A round wall is needed on the floor plate of a levelling unit at sea, to enclose its drives and carry the lower end of a rubber bellows. The units inside reach 244 mm from the axis. The bellows' cuff has a 503.5 mm bore and is 21 mm high; its top edge of seat lies 85 mm above the floor. A 20 mm band presses it on with 2 kN of tension, and ten M4 screws hold it 74 mm up, every 36° from 18°.

Angles run anticlockwise from the right. At 35 mm height sit flatted 32 mm receptacles at -95°, 90° and 110°, a round 32 mm hose union at 70°, and M12 × 1 lamps, which screw into the wall without nuts, at -86° and -78.5°. A rubber ring 4 mm thick under each flat flange of the receptacles and the union seals it on the round wall. Four M4 cable-clip screws, a lanyard screw and a small data plate also attach. The joint to the aluminium floor must not leak. Yearly number: 40.

The wall has to fit between 244 mm of machinery and a 503.5 mm cuff. A ring 504 mm across with a 4.76 mm wall leaves about 3 mm inside and stretches the cuff slightly.

A casting would need a pattern for 40 a year. I laser-cut a strip of 5052, which can also be welded tightly to the floor, roll it, weld the seam, and then drill and tap it, and mill the three holes that have a flat. The band presses with 2000 / (254 × 20) = 0.39 MPa, which puts about 0.39 × 252 / 4.76 = 21 MPa in the wall. The thickness also gives an M4 screw almost seven threads, so the band's screws need no nuts inside.

The three receptacle holes are 32.6 mm across with a flat, which stops the connectors from turning as their nuts are tightened. The hose union's hole stays round.

CAD program (CadQuery, mm):

```python
"""Housing."""

import math
import cadquery as cq

PLATE = 12.7
FLOOR_T = 9.53
RING_T = 4.76
CLEAR = {3: 3.4, 4: 4.5, 5: 5.5, 6: 6.6, 8: 9}
FOOT_H = 16
BASE_TOP = FOOT_H + PLATE
BULK_H = 273
SHELL_D = 32
LAMP_D = 12
SHELL_FLAT, SHELL_PLAY = 1.2, 0.2  # a flat on each receptacle's thread lies in a D-shaped hole
LABEL_SCREWS = [(x, y) for x in (-24.5, 24.5) for y in (-15.5, 15.5)]
FLOOR_Z = BASE_TOP + BULK_H
FLOOR_TOP = FLOOR_Z + FLOOR_T
RING_R, RING_H, FITTING_H = 252, 85, 35
SERVICE_AT, RING_LAMPS, RING_LABEL_AT, RING_LABEL_H = -95, (-86, -78.5), -66, 29  # degrees round the housing
RING_SCREWS = [(-90 + s * a, h) for s in (-1, 1) for a, h in ((47, 38), (50, 21))]
RING_LANYARD, RING_HOSE_AT, RING_SIGNAL_AT, RING_POWER_AT = (-101, 12), 70, 90, 110
CUFF_H = 21
BELLOWS_R = 285
FOLDS = 4
FOLD = 41
BELLOWS_Z = FLOOR_TOP + RING_H - CUFF_H
BELLOWS_H = 2 * CUFF_H + FOLDS * FOLD + 4
BAND_H = 20
BAND_SCREWS = [18 + 36 * i for i in range(10)]
BAND_Z = (BELLOWS_Z + BAND_H / 2, BELLOWS_Z + BELLOWS_H - BAND_H / 2)


def polar(r, degrees):
    return r * math.cos(math.radians(degrees)), r * math.sin(math.radians(degrees))


def radial(r, degrees, z):
    """A place on a round wall: z points outward, y up."""
    return cq.Workplane(
        cq.Plane(
            origin=(*polar(r, degrees), z),
            xDir=(*polar(1, degrees + 90), 0),
            normal=(*polar(1, degrees), 0),
        )
    )


def d_bore(place, d, depth, play=SHELL_PLAY):
    """The cut-out of a receptacle, with its flat toward y."""
    r = d / 2 + play
    flat = d / 2 - SHELL_FLAT + SHELL_PLAY
    half = math.sqrt(r**2 - flat**2)
    return place.moveTo(-half, flat).threePointArc((0, -r), (half, flat)).close().extrude(-depth)


RING_SHELLS, RING_PLAY = (SERVICE_AT, RING_SIGNAL_AT, RING_POWER_AT), 0.3
BENT_LABEL = [(math.degrees(x / RING_R), y) for x, y in LABEL_SCREWS]
RING_LABEL_TAPS = [(RING_LABEL_AT + a, RING_LABEL_H + y) for a, y in BENT_LABEL]
RING_HOLES = {  # diameter: angle and height
    SHELL_D + 2 * RING_PLAY: [(RING_HOSE_AT, FITTING_H)],
    LAMP_D: [(a, FITTING_H) for a in RING_LAMPS],
    4: [(a, BAND_Z[0] - FLOOR_TOP) for a in BAND_SCREWS],
    CLEAR[4]: RING_SCREWS,
    3: [RING_LANYARD, *RING_LABEL_TAPS],
}

part = cq.Workplane("XY").circle(RING_R).circle(RING_R - RING_T).extrude(RING_H)
for d, places in RING_HOLES.items():
    for a, z in places:
        part = part.cut(radial(BELLOWS_R, a, z).circle(d / 2).extrude(-(BELLOWS_R - RING_R + 12)))
for a in RING_SHELLS:
    part = part.cut(d_bore(radial(RING_R, a, FITTING_H), SHELL_D, 2 * RING_T, RING_PLAY))

result = part
```
